- Job: shades a mower's camera head from sun and rain without trapping its heat.
- Datum: middle of the front axle; y rearward, z up from the ground, mm.
- Camera head: 115 wide over its cooling ribs, top at z 259, front face at y -71. Its highest window is centred at z 246 and must see 40 degrees upward.
- Seat: two flat places at (±52, 84), z 228, with holes for 4.2 mm screws from below, which reach z 239.
- Antenna neck behind: 128 across, centred at y 140. Its cap overhangs to radius 75 from z 261.5 up.
- Room: z up to 290, half width up to 75.
- Bonnet under the hood's sides: rises from about z 201 at y -70 to z 236 at y 101.
- Load: driving shocks of ten times gravity on its own mass.
- Full sun, rain, hail.
- 20,000 a year.

Shade without trapped heat means a roof that stands off the head. The hood is 130 mm wide and leaves about 5 mm beside the cooling ribs. Its lower edge stays up at z 233 to 243 along the sides, so air can pass underneath.

The roof runs forward to a visor about 8 mm ahead of the camera's face. That keeps falling drops off the glass and leaves the upper window its view. It shades little of the glass, though: with the sun 60 degrees up, only what lies above about z 242, so the lower windows stay in the sun. To shade them, which reach down to z 216.5, the visor must run further forward and rise as it goes: with its underside at z 276, 35 mm ahead of the glass, it shades all above z 215 and still leaves the upper window just over 40 degrees. At its present height, a visor that long would block that view. Behind, the roof slopes down under the antenna's cap, and the edge is cut to a circle 1 mm clear of the neck.

It is moulded in ASA, which stands the sun unpainted, with a 2.4 mm wall. Two bosses inside take the screws from below, so none shows. The hood weighs roughly 70 g, so a shock of 7 N acts some 84 mm ahead of the bosses and bends each with about 4 MPa. With only two screws, the visor gives under a hand.

The model, in CadQuery:

```python
"""Camera hood."""

import math
import cadquery as cq

SIDES = (1, -1)
NECK_Z = 226
NECK_R = 64
CAP_Y = 140
HOOD_RIM = 233
LARGE = (9, 3.3, 4.6)
FINE_DRAFT = 0.6  # ribs, bosses and core pins
HOOD_FEET = [(52, 84)]


def outline(on, points, depth=0.0):
    """A closed wire through anticlockwise corners (x, y, radius), set in by depth."""
    pts = [cq.Vector(p[0], p[1]) for p in points]
    corners = []
    for k, here in enumerate(pts):
        a = (here - pts[k - 1]).normalized()
        b = (pts[(k + 1) % len(pts)] - here).normalized()
        tip = here - cq.Vector(a.y + b.y, -a.x - b.x) * (depth / (1 + a.dot(b)))
        if len(points[k]) < 3:
            corners.append([tip])
            continue
        r = points[k][2] - depth
        half = math.acos(a.dot(b)) / 2
        corners.append([
            tip - a * (r * math.tan(half)),
            tip + (b - a).normalized() * (r / math.cos(half) - r),
            tip + b * (r * math.tan(half)),
        ])
    wire = cq.Workplane(on).moveTo(corners[-1][-1].x, corners[-1][-1].y)
    for corner in corners:
        wire = wire.lineTo(corner[0].x, corner[0].y)
        if len(corner) == 3:
            wire = wire.threePointArc((corner[1].x, corner[1].y), (corner[2].x, corner[2].y))
    return wire.close()


def both(half):
    """An outline from its +x half."""
    return [*half, *((-p[0], *p[1:]) for p in half[::-1] if p[0])]


def hood_body(depth=0.0):
    sides = outline("XZ", both([(66, 215), (64.5, 247, 12), (54, 272)]), depth).extrude(130, both=True)
    profile = outline(
        "YZ",
        [(-90, 200), (125, 200), (125, 231), (64, 260.5, 6), (0, 267, 400), (-60, 266, 25), (-90, 256)],
        depth,
    ).extrude(80, both=True)
    return sides.intersect(profile)


def under_hood():
    """What the hood's lower edge and visor leave open; the visor's edge leans 4 degrees"""
    return outline(
        "YZ",
        [(-100, 190), (135, 190), (135, 241), (62, 236), (58, 243), (-52, HOOD_RIM),
         (-66, HOOD_RIM, 4), (-79, 252), (-81, 280), (-100, 280)],
    ).extrude(90, both=True)


def along_roof(edge):
    """Whether an edge runs lengthwise between a side wall and the roof."""
    box = edge.BoundingBox()
    return box.ylen > 0.1 and box.zlen > 0.1


room = hood_body(2.4).edges().filter(along_roof).fillet(1.2)
neck = cq.Workplane("XY", origin=(0, CAP_Y, 200)).circle(NECK_R + 1).extrude(80)
rear = cq.Workplane("XY").box(160, 39, 80, centered=(True, False, False)).translate((0, 101, 200))

hood = hood_body().cut(room).cut(under_hood()).cut(neck).cut(rear)

# bosses, LARGE[0] across at their tips, with their pilot holes
tip, root, floor = NECK_Z + 2, 262, 247
slope = math.tan(math.radians(FINE_DRAFT))
for x, y in [(s * x, y) for x, y in HOOD_FEET for s in SIDES]:
    at = cq.Vector(x, y, tip)
    boss = cq.Solid.makeCone(LARGE[0] / 2, LARGE[0] / 2 + (root - tip) * slope, root - tip, at)
    pilot = cq.Solid.makeCone(LARGE[1] / 2, LARGE[1] / 2 - (floor - tip) * slope, floor - tip, at)
    hood = hood.union(hood_body(1.2).intersect(cq.Workplane(obj=boss)))
    hood = hood.cut(cq.Workplane(obj=pilot))

result = hood
```
